The rear wiping blade of a floor squeegee is a strip of gum rubber, 3 mm thick and 53 high, that lies against a convex seat of 740 mm radius. This part has to press it evenly onto that seat. The squeegee's body has M4 threads for it, 38 mm over the floor, at 62, 150 and 232 mm to each side of the middle. The seat reaches down to 24 mm over the floor; below that the blade must bend freely. End covers begin about 250 mm from the middle. Two blades share some 70 N of floor pressure and drag through water, detergent and grit. Worn blades are changed by undoing the screws. The yearly need is 3,000.

Rubber held by screws alone would bulge between them, and the widest gap here is 124 mm. A continuous strip spreads the clamping. I take 1.5 mm stainless 304, because the strip is wet all day and its edges stay bare.

It is laser-cut flat with six 4.5 mm holes, then rolled to 743 mm radius: the seat's 740 plus the blade's 3. Over its 494 mm span that is a rise of about 42 mm, an easy curve for this sheet.

Its lower edge lies 24 mm over the floor, level with the seat's, so the blade is gripped on both sides down to the same line and bends below it. Its upper edge is level with the blade's, at 53. The ends stop 247 mm from the middle, just short of the end covers and about 14 mm past the last screws.

The blade bends back over the lower edge, and fingers hold the strip at every change of blades. Edges left sharp by the laser could cut both, so all edges, the holes' too, are rounded by 0.3 mm, and the four corners by 3 mm. The corners are cut with the outline; an edge-rounding machine then does both sides of the flat blank, before it is rolled. The strip's grip on the blade thus ends at 24.3 mm, 0.3 above the seat's edge, which hardly changes how the blade bends.

The part in FreeCAD (millimetres):

```python
"""Rear band. z = 0 is the floor and x = 0 the squeegee's middle; +y points to the rear, and the seat's middle lies at y = 354."""

import math
import FreeCAD as App
import Part
from FreeCAD import Vector

SIDES = (1, -1)  # left, right
UP = Vector(0, 0, 1)
CLEAR = {3: 3.4, 4: 4.5, 5: 5.5, 6: 6.6, 8: 9}  # clearance holes, ISO 273 medium
REAR_ARC = (354, 740)
BAR_Z = 24
BAR_RIBS = (62, 150, 232)
BLADE_H = 53
BLADE_T = 3
BAND_HALF = 247
BAND_T = 1.5
BAND_SCREW_Z = 38
CORNER_R, EDGE_R = 3, 0.3  # fingers hold the band, and the blade bends over its lower edge


def sin(a):
    return math.sin(math.radians(a))


def cos(a):
    return math.cos(math.radians(a))


def band_screws(arc, way, out=0):
    """The points and directions of the screws in one seat, or so far outside it; way is -1 for the front one."""
    y, r = arc
    turns = [math.degrees(math.asin(s * x / r)) for x in BAR_RIBS for s in SIDES]
    return [(Vector((r + way * out) * sin(a), y - r + (r + way * out) * cos(a), BAND_SCREW_Z), Vector(way * sin(a), way * cos(a), 0)) for a in turns]


arc = REAR_ARC
way = 1
out = BLADE_T
t = BAND_T
half = BAND_HALF
low = BAR_Z
high = BLADE_H

y, r = arc
turn = math.degrees(math.asin(half / (r + way * (out + t / 2))))
centre = Vector(0, y - r, 0)
near = y + way * out
far = y + way * (out + t)
profile = Part.Face(Part.makePolygon([
    Vector(0, near, low),
    Vector(0, near, high),
    Vector(0, far, high),
    Vector(0, far, low),
    Vector(0, near, low),
]))
profile.rotate(centre, UP, -turn)
part = profile.revolve(centre, UP, 2 * turn)

corners = sorted(part.Edges, key=lambda e: e.Length)[:4]  # the shortest edges run through the sheet at its corners
part = part.makeFillet(CORNER_R, corners)

holes = [Part.makeCylinder(CLEAR[4] / 2, 10, point - direction * 5, direction) for point, direction in band_screws(arc, way, out)]
part = part.cut(holes)

sheet_sides = sorted(part.Faces, key=lambda f: f.Area)[-2:]
part = part.makeFillet(EDGE_R, [edge for face in sheet_sides for edge in face.Edges])  # outline and holes, on both sides of the sheet

result = part
Part.show(result)
```
